A composite strip, 110 mm wide, winds onto a tubular drum. This part closes each end of the drum, guides the strip's edge and carries the drum on its bearing. The same part must suit both ends.

From the drum's end face, outward positive:
- The drum is 112 mm long, with a 55 mm bore for 8 mm inward. A 2 mm pin comes radially through its wall 3.5 mm inward.
- The full coil is 76 mm across.
- The bearing is 8 x 16 x 5 mm. Its outer face lies at 8.5, where a felt brake ring, 24 mm across with a 14 mm bore, presses on it and on this part around it. A fixed plate stands at 10. The 10 mm axle ends in a shoulder behind the bearing.
- At one end a gear ring, 40 mm bore and 4 mm wide, starts at 2. It brings 0.2 N m through a 2 mm pin, 8 mm long, of which 2.5 mm sits in the gear.
- An 18 mm clutch turns on an axis 48.4 mm from the drum's.

We need 36 a year, two for each of eighteen drums.

The strip's edge rubs here, so I want a slippery plastic that machines accurately: acetal, turned. One chucking cuts the gear's rim and the bearing seat together, which keeps the gear concentric with the bearing.

The disc is 78 mm across and 2 mm thick. It stands 1 mm above the full coil and still clears the clutch by 48.4 - 9 - 39 = 0.4 mm. Inside it, a 7 mm spigot of 55.1 mm presses into the drum, and a radial hole takes the drum's pin. Outside, a rim of 40.08 mm grips the gear ring and ends at 8.5, level with the bearing in its 15.94 mm seat. The 13 mm bore behind the seat clears the axle.

The gear's pin sits at 24 mm radius, where the spigot gives depth for 5.5 mm of hole. Torque loads it with 0.2 / 0.024 = 8 N, under 2 MPa on the plastic.

CAD program (CadQuery, mm):

```python
"""Spool flange. Spigot, flange, and the seat of the spool's gear."""

import cadquery as cq

LEAD_IN = 0.4
DRUM_SEAT_D = 55
FLANGE_D, FLANGE_T, RIM_D, RIM_W, SPIGOT_L = 78, 2, 40, 6.5, 7
SPOOL_PIN_L = 8
SPOOL_PIN_BORE = 2.1
SPOOL_PIN_DEPTH = 6.5
SPOOL_BEARING = (8, 16, 5)
GEAR_PIN_R, GEAR_PIN_IN, RIM_FIT = 24, 2.5, 0.08  # a pin, shut in between flange and spool gear, carries the torque


def half_section(points):
    """The sketch of a turned piece from its (radius, z) corners."""
    return cq.Workplane("XZ").polyline(points).close()


SPIGOT_D, FLANGE_SEAT_D, FLANGE_BORE, FLANGE_FACE = DRUM_SEAT_D + 0.1, SPOOL_BEARING[1] - 0.06, 13, FLANGE_T + RIM_W
FLANGE_SPIGOT = [(SPIGOT_D / 2 - LEAD_IN, -SPIGOT_L), (SPIGOT_D / 2, 1 - SPIGOT_L), (SPIGOT_D / 2, 0), (FLANGE_D / 2, 0)]
RIM_R = (RIM_D + RIM_FIT) / 2
FLANGE_RIM = [(RIM_R - LEAD_IN, FLANGE_FACE), (RIM_R, FLANGE_FACE - 1), (RIM_R, FLANGE_T), (FLANGE_D / 2, FLANGE_T)]

seat_r, floor = FLANGE_SEAT_D / 2, FLANGE_FACE - SPOOL_BEARING[2]
seat = [(seat_r + LEAD_IN, FLANGE_FACE), (seat_r, FLANGE_FACE - LEAD_IN), (seat_r, floor)]
section = half_section([(FLANGE_BORE / 2, -SPIGOT_L), *FLANGE_SPIGOT, *FLANGE_RIM[::-1], *seat, (FLANGE_BORE / 2, floor)])

spool_pin_hole = (
    cq.Workplane("XZ", origin=(0, SPIGOT_D / 2, -SPIGOT_L / 2))
    .circle(SPOOL_PIN_BORE / 2)
    .extrude(SPOOL_PIN_DEPTH)
)
gear_pin_hole = (
    cq.Workplane("XY", origin=(GEAR_PIN_R, 0, FLANGE_T))
    .circle(SPOOL_PIN_BORE / 2)
    .extrude(-(SPOOL_PIN_L - GEAR_PIN_IN))
)
flange = section.revolve(360, (0, 0, 0), (0, 1, 0)).cut(spool_pin_hole).cut(gear_pin_hole)

result = flange
```
